A lathe operator starts and stops the spindle with a knob in front of the carriage. The handle between this knob and the control rod is yours.

Take all sizes from the rod's axis, with the lever in neutral.

- Hub on the rod: 56 mm across, with a radial hole of 13.94 that points straight down. The 28 mm rod closes the hole's inner end.
- Knob: a 32 mm ball, M8, 15 deep. It belongs in front of the apron.
- Apron: its underside is 48 mm below the axis, and its front face 195 mm in front.
- Chip pan: its rim is 154 mm below the axis and begins 130 mm in front, running back from there.

The lever swings 12 degrees up and down and may touch neither. Someone may lean on the knob with 200 N. Coolant and chips fall here. Quantity: 120 a year.

The handle has to leave the hub downward, pass under the apron and stay above the pan. One bend does it: 85 mm down from the axis, then 232 mm forward, falling 9 degrees. Swung up, it clears the apron by about 19 mm; swung down, it clears the pan's rim by about 6. The knob's seat lies 229 mm in front, 34 beyond the apron's face.

I use 14 mm C45 rod. With 200 N on the knob, 243 mm in front, the rod sees 48.6 N m at the hub, or 48,600/269 = 180 MPa.

In the 13.94 hole the rod is a press fit with 0.06 of interference. It goes 13.5 mm deep and stops 0.5 short of the control rod.

The M8 stud is turned and threaded first, while the rod is still straight. It is 14 long, so it stops 1 short of the knob's floor. Only then is the rod bent, at a radius of 30 mm: once bent, its short leg would whirl round in the lathe.

The model, in CadQuery:

```python
"""Apron control handle.

The origin is the middle of the knob's seat, not the control rod's axis.
Z runs along the arm toward the bend; Y points upward, tilted by the arm's 9 degrees.
"""

from math import cos, radians, sin, tan
import cadquery as cq

HANDLE_ROD = 14


def polar(radius, angle, centre=(0, 0)):
    return centre[0] + radius * cos(radians(angle)), centre[1] + radius * sin(radians(angle))


CONTROL_KNEE = (0, -85)
CONTROL_REACH = 232
CONTROL_DROOP = 189
CONTROL_FOOT = 14.5  # from the rod's axis to the pressed end of a handle
CONTROL_BEND = [(0, CONTROL_REACH), polar(-CONTROL_KNEE[1] - CONTROL_FOOT, CONTROL_DROOP - 180, (0, CONTROL_REACH))]

bend_radius = 30
rise = CONTROL_DROOP - 180
setback = bend_radius * tan(radians(90 - rise) / 2)  # from the corner to each end of the bend

path = (
    cq.Workplane("YZ")
    .moveTo(0, 0)
    .lineTo(0, CONTROL_REACH - setback)
    .tangentArcPoint(polar(setback, rise, CONTROL_BEND[0]), relative=False)
    .lineTo(*CONTROL_BEND[1])
    .wire()
)

# from the knob to the hub
spigot = cq.Workplane("XY").circle(8 / 2).extrude(-14)
rod = cq.Workplane("XY").circle(HANDLE_ROD / 2).sweep(path)

result = rod.union(spigot)
```
